The floor of a robot's equipment box carries the heavy units inside and takes the push of the springs below. It lies between the box's walls, in a space of 162 by 900 mm.

From its middle, with plus toward the tail:
- Transformer, 3.4 kg, at −200; capacitor, 2 kg, at +320. Each has M5 threads at ±45 across and ±60 along, 14 mm deep.
- Spring seat underneath, at +114, 144 by 31 mm, held by 4 mm wood screws at ±44 across. The springs push up with 180 N, and up to 360 N when the box tips.
- A 4 mm bonding wire passes through at +205, 46 to the left, and is sealed in.
- Side walls: 4 mm wood screws at −380, −130, 120 and 380, halfway up the floor's edge.

Rain and salt outside. 6 a year.

Birch plywood, 18 mm thick, takes wood screws in its edges and is routed in one set-up from below; only the holes in its edges are drilled from the sides. It is glued in and painted.

Strength is no trouble. Across the 162 mm span, 360 N on a strip 60 mm wide gives 360 × 162/8 / (60 × 18²/6) = 2.25 MPa.

The eight M5 holes are countersunk from below, so nothing stands out under the box; a 30 mm screw then engages 12 mm of the units' 14 mm. These holes go right through, and the 0.25 mm round a dry screw would let rain and salt water into the plywood and the box. So each screw is bedded in polyurethane sealant, under its head and through the floor's 18 mm, and bedded afresh whenever it has been out. The seat's pilot holes are 16 mm deep and stop 2 mm short of the inside, which leaves no path for water. The bonding wire's hole is 6 mm, to give the sealant 1 mm all round.

Each long edge has four pilot holes of 2.8 mm, 25 mm deep, at half thickness.

The model, in CadQuery:

```python
"""Box bottom."""

import math
import cadquery as cq

CLEAR = {3: 3.4, 4: 4.5, 5: 5.5, 6: 6.6, 10: 10.5, 12: 13}
SUNK = 0.1  # countersunk heads lie this far under the face
BOND_D = 4
SLOPE = 33
SIN, COS = math.sin(math.radians(SLOPE)), math.cos(math.radians(SLOPE))
BOX_W = 198
BOX_FRONT = -628
BOX_REAR = 308
BOX_BOTTOM = -34
PANEL_T = 18
PANEL_L = BOX_REAR - BOX_FRONT - 2 * PANEL_T
PANEL_W = BOX_W - 2 * PANEL_T
BOX_MID = (BOX_FRONT + BOX_REAR) / 2
PANEL_SCREWS = (-540, -290, -40, 220)
TRANSFORMER_AT = -360
CAPACITOR_AT = 160
UNIT_PITCH = (90, 120)
STRAP_HOLE = (-46, 45)
SEALANT_GAP = 1
SPRING_Y = -20
SEAT_SCREW_X = 44
SEAT_AT = (SPRING_Y + BOX_BOTTOM * SIN) / COS


def countersink(points, d):
    """A clearance hole with the 90 degree seat of an ISO 10642 or wood screw."""
    return points.cskHole(CLEAR[d], 2.24 * d + 2 * SUNK, 90)


def panel():
    """The plain floor with the holes in its edges: y counts toward the tail, from a point 160 mm tailward of the floor's middle; z counts up from the lower face."""
    board = cq.Workplane("XY").box(PANEL_W, PANEL_L, PANEL_T, centered=(True, True, False)).translate((0, BOX_MID, 0))
    for s, side in ((-1, "<X"), (1, ">X")):
        # local x runs along s * y
        board = (
            board.faces(side)
            .workplane(origin=(0, 0, PANEL_T / 2))
            .pushPoints([(s * y, 0) for y in PANEL_SCREWS])
            .hole(2.8, 25)
        )
    return board


UNIT_SCREWS = [(s * UNIT_PITCH[0] / 2, at + t * UNIT_PITCH[1] / 2) for at in (TRANSFORMER_AT, CAPACITOR_AT) for s in (-1, 1) for t in (-1, 1)]

# seen from below, local y runs along -y
bottom = (
    panel()
    .faces("<Z")
    .workplane(origin=(0, 0, 0))
    .pushPoints([(s * SEAT_SCREW_X, -SEAT_AT) for s in (-1, 1)])
    .hole(2.8, PANEL_T - 2)
)
bottom = countersink(
    bottom.faces("<Z").workplane(origin=(0, 0, 0)).pushPoints([(x, -y) for x, y in UNIT_SCREWS]), 5
)  # the screws are bedded in sealant
bottom = (
    bottom.faces(">Z")
    .workplane(origin=(0, 0, 0))
    .pushPoints([STRAP_HOLE])
    .hole(BOND_D + 2 * SEALANT_GAP)
)

result = bottom
```
